Near the tip of a toy octopus's curling arm, one link spans two parallel bends 20 mm apart. Its outline must run on from its neighbours: 8.9 mm wide and 7.4 mm high above the hinge line at the inner bend, 8 mm and 6.7 mm at the outer one, and 1 mm below the line at both. A strap of 2.4 × 0.8 mm runs through it, about 4.1 mm above the line at the inner bend and 3.8 mm at the outer, and pulls with 2 N, or 12 N when the arm is held; its hook, 3.2 × 1.4 mm, is threaded through first. The inner bend turns up to 44° in use and 70° by hand, the outer 34° and 50°, about two seconds a cycle, and the yearly need is 480,000.

With two bends on this link, pins would cost too much at this number. I mould link and hinges together in a hard TPE and let thin webs do the bending.

Both webs are 0.7 mm thick and 4.4 mm long. At 44° the inner one strains 0.7 × 0.768 / 8.8 = 6.1 %, and at 70° just under 10 %. The notches take 5.9 mm and 5.2 mm of the back, which leaves 8.9 mm of full height between them. Their edges would meet at about 76°, beyond what either bend needs.

The tunnel tapers from 4.0 × 2.7 to 3.7 × 2.3 mm, so its core draws out toward the root and the hook still passes. The mould parts sideways, and the notches open toward the flanks to suit. Flank nicks narrow the webs to 6.9 and 6.2 mm. Two suckers, 0.5 mm high, sit on the underside.

The model, in CadQuery:

```python
"""Arm link 5, built straight along x from the arm's first bend: its inner bend lies at x = 93, its outer one at x = 113. z = 0 is the hinge line."""

import math
import cadquery as cq

DRAFT = 1.0
PITCH = [26, 24.5, 22, 20.5, 20, 15.5]
STATION = [sum(PITCH[:n]) for n in range(len(PITCH) + 1)]
WIDTH = [14, 12, 10.8, 9.8, 8.9, 8, 7.2]
HEIGHT = [12, 10.5, 9.2, 8.3, 7.4, 6.7, 6.1]
BELLY = 1  # below the hinge line
NOTCH = [11.8, 9.4, 8.2, 7.1, 5.9, 5.2]  # half its length on the arm's back
WEB_T, WEB_L, WEB_R = [1.2, 0.9, 0.75, 0.7, 0.7, 0.7], 4.4, 1  # living hinges: 5 to 8% of strain in the stroke, 7 to 11% at the end of the range
NICK, NICK_ANGLE = 0.78, 28  # width at a hinge, as a share of the arm's, and how it widens again
SUCKER_AT = (0.29, 0.71)
SUCKER_SHARE = 0.54
SUCKER_H = 0.5
SEAM_X = STATION[1] + 10.3  # where the arm's two mouldings meet, in link 2
SEAM_PLUG_L = 4  # the inner moulding's spigot
OUTER_TUNNEL = [(SEAM_X + SEAM_PLUG_L, 5, 1.4, 5.3), (STATION[-1], 3.4, 2.2, 4.1)]  # x, width, floor and roof
TUNNEL_CORNER = 0.6
ROOT_W, ROOT_H = 15, 12.7


def slope(angle):
    return math.tan(math.radians(angle))


def between(x, xs, sizes):
    """The size at x, on straight lines through the sizes at xs."""
    n = max([0] + [n for n in range(len(xs) - 1) if xs[n] <= x])
    return sizes[n] + (sizes[n + 1] - sizes[n]) * (x - xs[n]) / (xs[n + 1] - xs[n])


def rounded(points, radii):
    """A closed outline through the points, each corner rounded to its radius."""
    wire = cq.Wire.makePolygon([cq.Vector(*p) for p in points], close=True)
    for point, r in zip(points, radii):
        if r:
            corner = min(wire.Vertices(), key=lambda v: (v.Center() - cq.Vector(*point)).Length)
            wire = wire.fillet2D(r, [corner])
    return wire


def arm_section(j):
    """The arm's rounded six-sided section at joint j."""
    x, w, h = STATION[j], WIDTH[j], HEIGHT[j]
    side = [(0.42 * w, 0.2 - BELLY), (0.515 * w, 0.3 * h), (0.3 * w, 0.97 * h)]
    outline = [(0, -BELLY), *side, (0, h), *[(-y, z) for y, z in side[::-1]]]
    radii = [0.11 * w, 0.3 * w, 0.2 * w]
    return rounded([(x, y, z) for y, z in outline], [0, *radii, 0, *radii[::-1]])


def tunnel_section(x, w, floor, roof):
    return (
        cq.Sketch()
        .push([(0, (floor + roof) / 2)])
        .rect(w, roof - floor)
        .reset()
        .vertices()
        .fillet(TUNNEL_CORNER)
        .moved(cq.Location(cq.Vector(0, 0, x)))
    )


def outer_tunnel():
    return cq.Workplane("YZ").placeSketch(*[tunnel_section(*row) for row in OUTER_TUNNEL]).loft()


def hollow(x, floor, half, rim):
    """A notch across the arm at x, from a web's face at height floor out to half its length at height rim. It opens toward both flanks for draft."""
    outlines = []
    for y in (-ROOT_W, 0, ROOT_W):
        foot, run, rise = WEB_L / 2 + 0.3 + abs(y) * slope(2 * DRAFT), 1.5 * (half - WEB_L / 2 - 0.3), 1.5 * (rim - floor)
        points = [(x - foot, y, floor), (x + foot, y, floor), (x + foot + run, y, floor + rise), (x - foot - run, y, floor + rise)]
        outlines.append(rounded(points, [WEB_R, WEB_R, 0, 0]))
    return cq.Solid.makeLoft(outlines, True)


def nicks(x, w):
    """The two round-bottomed nicks in the flanks at x."""
    depth = (1 - NICK) * w
    waist = NICK * w / 2 - 0.2
    return (
        cq.Workplane("XY", origin=(0, 0, -ROOT_H))
        .polyline([(x, waist), (x + depth / slope(NICK_ANGLE), waist + depth), (x - depth / slope(NICK_ANGLE), waist + depth)])
        .close()
        .extrude(2 * ROOT_H)
        .edges("|Z")
        .edges("<Y")
        .fillet(1.5)
        .mirror("XZ", union=True)
    )


def hinge_cuts(j):
    """What leaves the web of joint j: the notch in the back, a shallow trough in the belly, and the nicks."""
    return [hollow(STATION[j], WEB_T[j] / 2, NOTCH[j], HEIGHT[j]), hollow(STATION[j], -WEB_T[j] / 2, WEB_L / 2 + 1.2, -BELLY), nicks(STATION[j], WIDTH[j])]


def sucker(x):
    d = SUCKER_SHARE * between(x, STATION, WIDTH)
    return (
        cq.Workplane("XY", origin=(x, 0, -BELLY - SUCKER_H))
        .circle(d / 2)
        .extrude(2 * SUCKER_H)
        .faces("<Z")
        .edges()
        .fillet(0.9 * SUCKER_H)
    )


link = cq.Workplane(obj=cq.Solid.makeLoft([arm_section(4), arm_section(5)], True))
for j in (4, 5):
    for tool in hinge_cuts(j):
        link = link.cut(tool)
for share in SUCKER_AT:
    link = link.union(sucker(STATION[4] + share * PITCH[4]))

result = link.cut(outer_tunnel())
```
